The end walls of a casualty basket have a 500 mm opening in the middle, with a short stub of wall on each side. Design the horizontal member at the foot and the top of each stub; one piece should serve every place.

From the basket's centre plane:
- The opening's edge is at 250 mm, the basket's outer side at 475.
- Posts 20 mm square are welded to it, centred at 260 and 465.
- A side rail 20 mm square meets it at right angles, centred at 465.
- All faces must be flush, as wire mesh lies against them.

A rope tied to the inner post can pull the top member's free end outward, lengthwise to the vehicle, with 520 N. The basket stands in the rain. 400 are needed a year.

Flush faces and square posts call for 20 x 20 tube, sawn square to 225 mm, from the opening's edge to the basket's outer side. With no holes and no handed end, the same piece fits all eight places.

The rope sets the wall thickness. The top rail is in effect a cantilever from the side rail's inner face at 455 mm, loaded at the post's centre at 260. 520 N x 195 mm is 101 N m. Tube with a 1.5 mm wall has a section modulus of about 600 mm3, so it sees 170 MPa. S355 carries that with a factor of two. The 1.5 mm wall still takes a fillet weld.

The tube's 2.5 mm corners leave 15 mm of flat for the mesh and don't cut a hand. Both open ends are coated with the rest of the basket after welding. Paint reaches only a little way into the 17 mm bore, so cavity wax is then sprayed in from both ends against the rain.

The model, in FreeCAD:

```python
"""End rail, drawn along z. z = 0 is its end at the opening's edge, 250 mm from the basket's centre plane."""

import FreeCAD as App
import Part
from FreeCAD import Vector

TUBE = (20, 20, 1.5, 2.5)
BASKET_W = 950
OPENING = 500
END_RAIL_L = (BASKET_W - OPENING) / 2


def rounded_bar(w, h, corner, length):
    """A solid bar along z, centred on the axis, with its long edges rounded."""
    bar = Part.makeBox(w, h, length, Vector(-w / 2, -h / 2, 0))
    long_edges = [e for e in bar.Edges if e.BoundBox.ZLength > length / 2]
    return bar.makeFillet(corner, long_edges)


def cut_tube(section, length):
    """A sawn length of hollow section along z."""
    w, h, wall, corner = section
    outside = rounded_bar(w, h, corner, length)
    inside = rounded_bar(w - 2 * wall, h - 2 * wall, corner - wall, length)
    return outside.cut(inside)


def make_end_rail():
    return cut_tube(TUBE, END_RAIL_L)


result = make_end_rail()
Part.show(result)
```
